Design the body sheet of a control cabinet that hangs on the right wall of a food machine. Top, floor and a door on the outer side are separate parts.

Datum is on the wall's outer face, 780 above the floor and level with the front of the stand, which is 10 ahead of the wall's own edge: x out, y back, z up. There is room for 300 out, 800 back and 980 up.

On the wall are M5 threads at y 140, 320 and 500, z 28 and 958; M6 bolts at y 630, z 370 and 415; and seven M16 cable glands from y 358, every 36, at z 924. Inside, a 560 x 820 plate stands 14 off the wall. Its deepest device is 170, plus 50 for plugs.

The front takes a touch panel (cut-out 197 x 141, bezel 214 x 158) and three 22 mm controls at standing height. The rear takes a 22 mm main switch, a 92 mm square air outlet and two M16 glands. Equipped, the cabinet weighs 55 kg. It is wiped daily. Forty a year.

Front, wall side and rear are one sheet folded twice, so the two long upright corners have no seams to weld or seal. The outer side stays open for the door. I use 1.52 mm 304, which is wiped clean and needs no paint.

Depth from the wall follows the contents: 14 + 170 + 50 mm, then the plate itself, the door with its frame and seal, and a few millimetres of air make 255.5 mm. That also leaves 20 mm each side of the panel's bezel. The sheet is 650 mm from front to back, for the 560 mm plate, and 974 mm high.

The laser cuts every opening in the flat. The panel sits at the top of the front with the three controls below it, 72 mm apart. The rear has the air outlet high up, where warm air collects, the main switch under it and the glands lower down.

The wall's screw holes are 6.6 mm for M5, to allow for a welded stand. 55 kg at about 130 mm out is 70 N m. Over 930 mm between the screw rows, that pulls only 75 N on the upper three.

The model, in CadQuery:

```python
"""Cabinet shell."""

import cadquery as cq

SIDES = (-1, 1)
SHEET = 1.52
TOP_RAIL = 31.75
CLEAR = {3: 3.4, 4: 4.5, 5: 5.5, 6: 6.6, 8: 9, 10: 11, 12: 13.5, 16: 16.5, 22: 22.3}
HALF_W = 600
DEPTH = 1360
TOP_Z = 1754
MID_Y = DEPTH / 2
TOP_RAIL_Z = TOP_Z - TOP_RAIL / 2
WALL_HOLE = CLEAR[6]
RAIL_SCREW_Z = 808
WALL_SCREW_YS = [MID_Y + side * step for side in SIDES for step in (180, 360, 540)]
WALL_OUT = HALF_W + SHEET
WALL_BOLTS = [(630, 1150), (630, 1195)]
CABINET_X, CABINET_Z = (WALL_OUT, 857), (780, TOP_Z)
CABINET_D = 650
PANEL_X = 729
PANEL_Z = 1652
PANEL_CUT = (197, 141)
BUTTON_Z = 1509
BUTTON_XS = (PANEL_X - 72, PANEL_X, PANEL_X + 72)
ISOLATOR_Z = 1480
VENT = 92
OUTLET_Z = 1650
ROOF_GLANDS = [(358 + 36 * k, 1704) for k in range(7)]
REAR_GLAND_ZS, REAR_GLAND_X = (1270, 1220), 815


def drill(body, plane, points, d, depth):
    """Holes of a given depth along the normal of the plane."""
    return body.copyWorkplane(plane).pushPoints(points).circle(d / 2).cutBlind(depth)


def panel(x, y, z, width, height, radius):
    """A sheet-thick block with round corners, from y towards the front."""
    return (
        cq.Workplane("XZ", origin=(x, y, z))
        .rect(width, height)
        .extrude(SHEET)
        .edges("|Y")
        .fillet(radius)
    )


def wall_screw_points():
    return [(y, z) for y in WALL_SCREW_YS for z in (RAIL_SCREW_Z, TOP_RAIL_Z)]


def in_cabinet(x, z):
    return (x - CABINET_X[0], z - CABINET_Z[0])


def cabinet_screw_points():
    return [(y, z) for y, z in wall_screw_points() if y < CABINET_D]


wide, high = in_cabinet(CABINET_X[1], CABINET_Z[1])

# Folded sheet, open towards +x; each bend has an inside radius of SHEET
inside = (
    cq.Workplane("XY", origin=(SHEET, SHEET, 0))
    .box(wide - SHEET, CABINET_D - 2 * SHEET, high, centered=False)
    .edges("|Z and <X")
    .fillet(SHEET)
)
shell = (
    cq.Workplane("XY")
    .box(wide, CABINET_D, high, centered=False)
    .edges("|Z and <X")
    .fillet(2 * SHEET)
    .cut(inside)
)

# Holes in the side against the wall
wall = cq.Workplane("YZ")
for places, d in ((cabinet_screw_points(), WALL_HOLE), (WALL_BOLTS, CLEAR[6]), (ROOF_GLANDS, CLEAR[16])):
    shell = drill(shell, wall, [(y, z - CABINET_Z[0]) for y, z in places], d, SHEET)

# Front: panel cutout and buttons
front = cq.Workplane("XZ")
x, z = in_cabinet(PANEL_X, PANEL_Z)
shell = shell.cut(panel(x, SHEET, z, *PANEL_CUT, 1))
shell = drill(shell, front, [in_cabinet(bx, BUTTON_Z) for bx in BUTTON_XS], CLEAR[22], -SHEET)

# Back: isolator, glands and vent
back = cq.Workplane("XZ", origin=(0, CABINET_D, 0))
shell = drill(shell, back, [in_cabinet(PANEL_X, ISOLATOR_Z)], CLEAR[22], SHEET)
shell = drill(shell, back, [in_cabinet(REAR_GLAND_X, gz) for gz in REAR_GLAND_ZS], CLEAR[16], SHEET)
z = OUTLET_Z - CABINET_Z[0]
shell = shell.cut(panel(x, CABINET_D, z, VENT, VENT, 1))

result = shell
```
